To read a microscope stage's fore-and-aft position to 0.1 mm, the user needs a fixed scale beside the millimetre lines on the left edge of the moving stage plate. Measured from the optical axis and the underside of the fixed stage base, the plate's edge is 71 mm to the left and the plate fills heights of 1.5 to 16.5 mm; the base offers M2.5 threads in its underside, 30 and 37 mm left and 16 mm in front, and below it the condenser, 50 mm wide, rises to 3.5 mm under the base. The slide and its finger sweep across just above the plate's top, so nothing may stand higher; the part is wiped with 70% ethanol, perhaps pressed with 10 N, and 2,000 are needed yearly.

Ten divisions of 0.9 mm against whole millimetres show tenths, so the scale has 11 lines over 9 mm. A width of 12 mm leaves 1.5 mm beyond each end.

The threads are under the base and the reading is at the top of the plate, so the part is an angle. A foot 3.5 mm thick runs out beneath the plate, and an upright rises beside it. The upright ends 0.2 mm below the plate's top, 16.3 mm above the base's underside, so the slide and its finger pass over. Flush would leave nothing for tolerance: with 0.1 mm of error in the height of each, the upright could stand 0.2 mm above the plate and catch the edge of a slide. Made lower, it comes level at worst. The price is a step between the scales, 0.4 mm at most: to a user who looks down from the front at 45 degrees, it shifts the reading by as much. Every reading shifts alike, so a noted spot is found again from the same angle, but an eye 5 degrees lower adds 0.4 x (tan 50° - 1) = 0.08 mm. To hold the tenth, the scale is therefore read from straight above, where the step shifts nothing. The upright stands 0.3 mm from the plate's edge, close enough to read across without touching.

The foot ends 25 mm from the axis. Its nearest corner is then 26.9 mm from it, 1.9 mm clear of the condenser. A press of 10 N on the upright's outer edge bends the foot by 10 x 41³ / (3 x 69,000 x 43) = 0.08 mm.

Milled from aluminium 6061-T6, it gets its lines as 0.12 mm deep vees, and anodising protects it from wiping. Its 2.9 mm holes let the fitter shift the scale slightly.

The model, in CadQuery:

```python
"""Vernier. Z is the optical axis, X runs to the right and Y to the back; the underside of the stage base (the bed) is at Z = 161.5."""

import cadquery as cq

STAGE_W = 142
STAGE_Z = (163, 178)
BED_Z = (161.5, 167.5)
VERNIER_Y = -16

BED_VERNIER = [(x, VERNIER_Y) for x in (-30, -37)]

TICK_DEPTH = 0.12
VERNIER_X, VERNIER_T = (-78, -STAGE_W / 2 - 0.3, -25), 3.5
VERNIER_TICKS = [VERNIER_Y + 0.9 * k for k in range(-5, 6)]
TOP_DROP = 0.2  # the top is this much below the plate's, so that errors of height can't lift it into the slide's path

outer, edge, inner = VERNIER_X
low, top = BED_Z[0] - VERNIER_T, STAGE_Z[1] - TOP_DROP
angle = (
    cq.Workplane("XZ", origin=(0, VERNIER_Y, 0))
    .polyline([(outer, low), (inner, low), (inner, BED_Z[0]), (edge, BED_Z[0]), (edge, top), (outer, top)])
    .close()
    .extrude(6, both=True)
)
for y in VERNIER_TICKS:
    tick = (
        cq.Workplane("YZ", origin=(edge - 3, 0, 0))
        .polyline([(y - TICK_DEPTH, top), (y, top - TICK_DEPTH), (y + TICK_DEPTH, top)])
        .close()
        .extrude(3)
    )
    angle = angle.cut(tick)

# Clearance holes for the M2.5 screws into the bed
holes = (
    cq.Workplane("XY", origin=(0, 0, low))
    .pushPoints(BED_VERNIER)
    .circle((2.5 + 0.4) / 2)
    .extrude(VERNIER_T)
)
angle = angle.cut(holes)

result = angle
```
